A transformer's core hums at 120 Hz and stands on soft pads, so that the case stays quiet. Four M10 bolts, their heads under the case's rails, rise through the core's mounting bars to hold it down. Without something soft under the nuts, they would carry the hum past the pads. That is the part we need, 12,000 a year.

It lies on top of the bar, centred on the bolt. The bar's hole is 14 mm, and the bar's nearest edges are 20 mm from the bolt's axis. A steel clamp stands 24 mm away. Above the part come a 30 mm steel washer and a lock nut, which only nips it.

For transport, allow a jolt that lifts the core with a force equal to its weight: 590 N at each bolt. The surrounding air enters the case at up to 40 °C.

Hum must find no steel path from the mounting bar to the nut. The bolt already has 2 mm of air round it in the bar's 14 mm hole; a rubber ring under the nut's washer closes the last path.

The ring is 30 mm across, so the steel washer covers it fully and can't dig an edge into it. That leaves 5 mm to the bar's edges and 9 mm to the clamp. The 10.5 mm bore keeps it centred on the bolt, well over the rim of the bar's hole.

In a jolt the rubber carries 590 / (0.785 × (30² − 14²)) = 1.1 MPa, which neoprene stands for a moment. It is 5 mm thick, to leave it room to give. The lock nut holds its place without being drawn tight, so the rubber isn't crushed stiff.

Neoprene comes as sheet, and a steel-rule die cuts bore and outside together.

CAD program (FreeCAD, mm):

```python
"""Rubber washer."""

import FreeCAD as App
import Part
from FreeCAD import Vector

BUFFER_D = 30
BUFFER_T = 5
DISC_D = 23
DISC_BORE = 10.2
DISC_SET = 1.25
DISCS = 10
INSULATOR_D, INSULATOR_T = 36, 2
WASHERS = {  # bore, outside, thickness
    "Washer M6": (6.4, 12, 1.6),
    "Washer M10": (10.5, 20, 2),
    "Large washer M6": (6.4, 18, 1.6),
    "Large washer M10": (10.5, 30, 2.5),
    "Conical washer M6": (6.4, 14, 1.5),  # conical washers are drawn flat
    "Conical washer M10": (10.5, 23, 2.5),
    "Disc spring stack": (DISC_BORE, DISC_D, DISCS * DISC_SET),
    "Insulating washer": (10.5, INSULATOR_D, INSULATOR_T),
    "Rubber washer": (10.5, BUFFER_D, BUFFER_T),
}


def ring(bore, outside, thickness):
    body = Part.makeCylinder(outside / 2, thickness)
    return body.cut(Part.makeCylinder(bore / 2, thickness))


result = ring(*WASHERS["Rubber washer"])
Part.show(result)
```
